- Centre piece of a robot's wrist: it tilts ±60° about x in the forearm, and holds the actuator that turns the hand about y.
- Datum: where the axes cross; z up the forearm.
- Actuator: 52 mm across, 52 long, front face at y = −25 with four M3 threads on a 45 mm circle. Its 36 mm output goes on to y = −33. Its sockets stand out to x = −31.5, from y = 20 to 26.4.
- Steel trunnions sit on faces at x = ±31, with 10 mm spigots up to 4.5 long. The driven one, at +x, has a 32 mm flange with four M3 holes on a 26 mm circle.
- Forearm plates stand at x = −33 and 38, a cross-frame at z = 47, the hand's cheek at y = −33.
- Torque at the driven trunnion: 11.5 N m, 18 at the peak. The hand carries 7.5 kg.
- 100 a year.

The actuator nearly fills the space, so the gimbal is a thin-walled box round it. I mill it from 7075: 62 × 50 × 58 mm, with the edges along y rounded 13, then anodised.

A 52 mm bore, 44 deep, takes the case and centres it; the box ends there, 1 mm short of the sockets. It leaves 5 mm of wall at the trunnions and 3 mm above and below. The 6 mm floor has a 37 mm hole for the output; four M3 screws with heads sunk 3 mm clamp the actuator against it, so nothing stands out toward the hand's cheek 2 mm away.

Each trunnion's spigot has a 10 mm hole through the wall. The driven one is held by four M3 screws, which carry the peak by friction: 18 / (4 × 0.013) = 350 N each. They must be of class 12.9: tightened to 3.8 kN, each grips 570 N at a friction of 0.15, where class 8.8 would grip only 340. Their threads lie 9 mm off the axis, where the round bore leaves 6.7 mm of metal.

As it tilts, the box's corners reach 42.5 mm from the axis and pass the cross-frame at 47.

CAD program (build123d, mm):

```python
"""Gimbal."""

import math
from build123d import *

X = Vector(1, 0, 0)
Y = Vector(0, 1, 0)
HERE = Location()
LEAD_IN = 0.5
METRIC = {2: (0.4, 2.4, 4.4, 3.8), 2.5: (0.45, 2.9, 5.2, 4.5), 3: (0.5, 3.4, 6.2, 5.5), 4: (0.7, 4.5, 7.8, 7), 5: (0.8, 5.5, 9.5, 8.5), 6: (1, 6.6, 11, 10), 8: (1.25, 9, 14.5, 13)}
TAPPING = {2.2: (1.8, 2.6, 4.8, 4.2), 2.9: (2.35, 3.4, 6.2, 5.5), 3.9: (3.1, 4.5, 8, 7.4)}  # the pilot hole in place of the pitch


def block(x0, x1, y0, y1, z0, z1, radius=0, along=Axis.Z):
    """A box between these limits, with the edges along one axis rounded."""
    (x0, x1), (y0, y1), (z0, z1) = sorted((x0, x1)), sorted((y0, y1)), sorted((z0, z1))
    box = Solid.make_box(x1 - x0, y1 - y0, z1 - z0, Plane((x0, y0, z0)))
    return box.fillet(radius, box.edges().filter_by(along)) if radius else box


def rod(d, low, high, at=HERE):
    """A cylinder along the Z of at."""
    return Solid.make_cylinder(d / 2, high - low, Plane.XY.offset(low)).moved(at)


def turned(*corners):
    """A solid of revolution about Z through corners (diameter, z); a third number chamfers that corner."""
    points = []
    for before, corner, after in zip(corners[-1:] + corners, corners, corners[1:] + corners[:1]):
        here, *others = (Vector(c[0] / 2, 0, c[1]) for c in (corner, before, after))
        points += [here + (other - here).normalized() * corner[2] for other in others] if len(corner) > 2 else [here]
    return Solid.revolve(Face(Wire.make_polygon(points)), 360, Axis.Z)


def seat(d, depth, at=HERE):
    """A bore that goes down from the XY of at, with a lead-in."""
    return turned((0, -depth), (d, -depth), (d, -LEAD_IN), (d + 2 * LEAD_IN, 0), (0, 0)).moved(at)


def cut(*solids):
    add(list(solids), mode=Mode.SUBTRACT)


def facing(way, point=(0, 0, 0), across=None):
    """A place whose Z points this way, and whose X lies along across."""
    return Location(Plane(point, across or (Y if abs(way.X) > 0.9 else X - way * way.X), way))


def bolt_circle(d, angles, z=0, at=HERE):
    return [at * Pos(d / 2 * math.cos(math.radians(a)), d / 2 * math.sin(math.radians(a)), z) for a in angles]


FOUR = range(45, 360, 90)


class Screws:
    """A set of screws: each spot is where a head bears, Z out of the work; grip is the length down to the thread."""

    def __init__(self, d, length, grip, spots, kind="Screw"):
        self.d, self.length, self.grip, self.spots, self.kind = d, length, grip, list(spots), kind
        self.pitch, self.hole, self.counterbore, self.head = METRIC.get(d) or TAPPING[d]
        self.name = f"{kind} M{d}x{length}" if d in METRIC else f"Tapping screw {d}x{length}"

    def at(self, place):
        return Screws(self.d, self.length, self.grip, [place * spot for spot in self.spots], self.kind)

    def clearance(self, sunk=0, through=None):
        """Cuts the holes that they pass, with counterbores so far above the heads' seats."""
        low = -(through or self.grip + 0.01)
        top = [(self.hole, 0), (self.counterbore, 0), (self.counterbore, sunk), (0, sunk)] if sunk else [(self.hole, 0.01), (0, 0.01)]
        cut(*[turned((0, low), (self.hole, low), *top).moved(spot) for spot in self.spots])

    def thread_end(self, through=None):
        return -(self.grip + through if through else self.length + 2 * self.pitch)

    def tapped(self, through=None):
        """Cuts their threads: through a wall of that thickness, or blind, with the tap drill going on below."""
        top, end = 0.01 - self.grip, self.thread_end(through)
        if self.d in TAPPING:
            hole = rod(self.pitch, end if through else -self.length - 1, top)
        elif through:
            hole = rod(self.d, end - 0.01, top)
        else:
            core, floor = self.d - self.pitch, end - 2 * self.pitch
            hole = turned((0, floor - 0.3 * core), (core, floor), (core, end), (self.d, end), (self.d, top), (0, top))
        cut(*[hole.moved(spot) for spot in self.spots])

    def listed(self, through=None):
        """The same threads, for the data of a bought unit."""
        ends = lambda spot, z: [round(v, 3) for v in (spot * Pos(0, 0, z)).position]
        return [{"male": False, "d": self.d, "pitch": self.pitch, "from": ends(spot, -self.grip), "to": ends(spot, self.thread_end(through))} for spot in self.spots]

    def bosses(self, low=None, high=70):
        """Pillars round them in a cover, from the face that they clamp out to the wall."""
        return [rod(self.counterbore + 3.6, -self.grip if low is None else low, high, spot) for spot in self.spots]


UNIT_D = 52
UNIT_OUTPUT = 36
YAW_UNIT = facing(-Y, (0, -25, 0), -X)
GIMBAL_X = 31
TRUNNION = facing(X, (GIMBAL_X, 0, 0))
TRUNNION_SCREWS = Screws(3, 8, 3, bolt_circle(26, FOUR, 3))


def unit_mount(grip):
    """Five to six deep in the case; without a grip, the case's threads."""
    return Screws(3, 2 * int(grip / 2 + 3), grip, bolt_circle(45, FOUR, grip))


with BuildPart() as gimbal:
    add(block(-GIMBAL_X, GIMBAL_X, -31, 19, -29, 29, 13, Axis.Y))
    cut(seat(UNIT_D, 44, facing(Y, (0, 19, 0))), rod(UNIT_OUTPUT + 1, 0, 10, YAW_UNIT))
    cut(*[rod(10, -6, 0, facing(X * side, (side * GIMBAL_X, 0, 0))) for side in (1, -1)])
    unit_mount(3).at(YAW_UNIT).clearance(3)
    TRUNNION_SCREWS.at(TRUNNION).tapped(8.5)

result = gimbal.part
```
